- Holds down the ball castor that carries a toy robot's tail, and takes the ball's upward load.
- Datum: the floor, under the ball's centre.
- Ball: acetal, 16 mm across, resting on the floor, free to roll in any direction.
- The base's socket is round and open at the top: 16.8 mm across at its rim, z 22, and 16.6 mm at z 16. The ball drops in from above.
- Beside it stand two posts, 12 mm to either side, tops at z 22, with pilot holes 7.2 mm deep for 2.6 mm tapping screws, 8 mm long.
- Loads from the ball: 150 N when a hand leans on the tail, and an estimated 890 N in a fall of 850 mm.
- Dust from floors gets in; no lubrication after assembly.
- 100,000 a year.

The socket's rim is 6 mm above the ball, so a flat lid would leave the ball loose. The cap therefore reaches down as a cup, 16.2 mm across at its end, and its floor meets the ball's top at z 16. The ball touches that flat floor at one point, which keeps friction low in every direction. Acetal on polished ABS runs without grease.

Load sets the thickness. Flange and floor are both 2.8 mm, and the cup is hollowed from above to about the same wall, so that it cools evenly and doesn't sink where the ball runs.

The two screws take the ball's push as a pull. Through 2.8 mm of flange, an 8 mm screw still reaches 5.2 mm into its post, 3.1 mm of it ahead of the tapered point. In the fall each carries 445 N over π × 2.6 × 3.1 = 25 mm², about 18 MPa of shear in the thread. The drop itself is still to be tested. About 0.2 mm all round lets the cup enter freely, helped by a 0.5 mm chamfer.

The part in CadQuery (millimetres):

```python
"""Castor cap. z = 0 is the floor, and the ball's centre lies at x = 59, y = 0."""

import math
import cadquery as cq

DRAFT = 1
PLAY = 0.2  # between mouldings that slide or nest
CLEAR = 2.9
CASTOR_X = 59
CASTOR_D = 16
CASTOR_SEAT_Z = 22
CASTOR_CAP_T = 2.8  # the cap bears the ball when a hand leans on the tail, and in a fall
CASTOR_SCREWS = [(CASTOR_X, -12), (CASTOR_X, 12)]


def slope(angle):
    return math.tan(math.radians(angle))


def post(d, root, tip, angle=DRAFT):
    """A drafted round post, or the pin that cores a hole, of diameter d at its tip."""
    height = abs(tip - root)
    return cq.Workplane(
        obj=cq.Solid.makeCone(
            d / 2 + height * slope(angle),
            d / 2,
            height,
            pnt=cq.Vector(CASTOR_X, 0, root),
            dir=cq.Vector(0, 0, tip - root),
        )
    )


seat = cq.Workplane("XY", origin=(0, 0, CASTOR_SEAT_Z))
ears = seat.moveTo(CASTOR_X, 0).slot2D(2 * CASTOR_SCREWS[1][1] + 7, 7, 90).extrude(CASTOR_CAP_T)
holes = seat.pushPoints(CASTOR_SCREWS).circle(CLEAR / 2).extrude(CASTOR_CAP_T)

cap = (
    seat.moveTo(CASTOR_X, 0)
    .circle(CASTOR_D / 2 + 2)
    .extrude(CASTOR_CAP_T)
    .union(ears)
    .cut(holes)
    .union(post(CASTOR_D + PLAY, CASTOR_SEAT_Z, CASTOR_D))
    .faces("<Z")
    .edges()
    .chamfer(0.5)
    .cut(post(CASTOR_D + PLAY - 2 * CASTOR_CAP_T, CASTOR_SEAT_Z + CASTOR_CAP_T, CASTOR_D + CASTOR_CAP_T))
)

result = cap
```
